- Driven wheel of a servo's second gear stage. It must reach down round a fixed tower that holds its own shaft.
- Datum: the wheel's axis and the tower's top face, z up.
- Tower: 4.6 mm across down to z = -3, then up to 6.4 mm.
- Its shaft's pinion offers a hardened, toothed stub, 4.835 mm over the lands, from z = 0.05 to 2.05. It passes on 0.2 N m.
- Driving pinion: 11 teeth, module 0.3, 20°, profile shift 0.6, axis 9 mm away, teeth from z = -4.15 to -2.1.
- On that same axis a disc of 7.05 mm radius lies below z = -4.15, a pinion of 3.15 mm radius starts at z = -2.05, and a wheel of 7 mm radius starts at z = 2.45.
- 1,100 rpm, greased. 5,000 wanted yearly.

The teeth have to run low, between the disc and the upper pinion, while the shaft's stub sits above the tower. That makes the wheel a bell. Its rim is 1.5 mm thick with 0.3 mm free above and below.

49 teeth at module 0.3 fill the 9 mm centre distance, with a shift of -0.6 to match the pinion. The 9.4 mm hub stays inside the tooth roots, so the hob runs out freely.

The 7 mm recess clears the tower's foot by at least 0.3 mm and leaves a 1.2 mm wall. Above it a 2 mm web holds the 4.8 mm bore, a 0.035 mm press on the stub's lands.

Hardening would distort so thin a bell. I use 42CrMo4 sold at 30 HRC and cut it as bought. Its flanks are softer than the pinion's, so they will wear first and need a life test.

CAD program (build123d, mm):

```python
"""Second wheel. Its origin is on the axis at the underside of the rim, which is z = -3.85 in the brief."""

import math
from build123d import *

stage_2 = (0.3, 11, 49, 0.6, 0.04)
pressure_angle = 20
root_fillet = 0.32


def wheel_of(stage):
    module, _, teeth, shift, backlash = stage
    return module, teeth, -shift, round(module * (teeth + 2 - 2 * shift), 2), backlash / 2


second_face = 1.5
second_h = 5.9
second_bore = 4.8
second_hub_d, second_recess_d, second_web, second_chamfer = 9.4, 7, 2, 0.3
UP = (Align.CENTER, Align.CENTER, Align.MIN)


def polar(r, angle):
    return r * math.cos(angle), r * math.sin(angle)


def half_tooth(gear, r):
    """Half the angle that an involute tooth takes up at radius r."""
    module, teeth, shift, _, thinning = gear
    alpha = math.radians(pressure_angle)
    beta = math.acos(min(1, module * teeth / 2 * math.cos(alpha) / r))
    thickness = module * (math.pi / 2 + 2 * shift * math.tan(alpha)) - thinning
    return thickness / (module * teeth) + math.tan(alpha) - alpha - math.tan(beta) + beta


def toothed(gear, fillet_size=root_fillet):
    """The outline of a spur gear, with a tooth on +X."""
    module, teeth, shift, outside, _ = gear
    root, tip = module * (teeth / 2 + shift - 1.25), outside / 2
    round_off = fillet_size * module
    start = root + round_off
    flank = [(r, half_tooth(gear, r)) for r in (start + (tip - start) * t for t in (0, 0.15, 0.4, 0.7, 1))]
    waist, land = flank[0][1], flank[-1][1]
    foot = waist + round_off / root
    with BuildSketch() as tooth:
        with BuildLine():
            for side in (-1, 1):
                Spline([polar(r, side * half) for r, half in flank])
                ThreePointArc(polar(start, side * waist), polar(root + 0.32 * round_off, side * (waist + 0.32 * round_off / root)), polar(root, side * foot))
            ThreePointArc(polar(tip, -land), (tip, 0), polar(tip, land))
            Polyline(polar(root, -foot), polar(root - module, -foot), polar(root - module, foot), polar(root, foot))
        make_face()
    with BuildSketch() as sketch:
        Circle(root)
        with PolarLocations(0, teeth):
            add(tooth.sketch)
    return sketch.sketch


with BuildPart() as part:
    Cylinder(second_hub_d / 2, second_h, align=UP)
    chamfer(part.faces().sort_by(Axis.Z)[-1].edges(), second_chamfer)
    extrude(toothed(wheel_of(stage_2)), second_face)
    Cylinder(second_recess_d / 2, second_h - second_web, align=UP, mode=Mode.SUBTRACT)
    Cylinder(second_bore / 2, second_h, align=UP, mode=Mode.SUBTRACT)

result = part.part
```
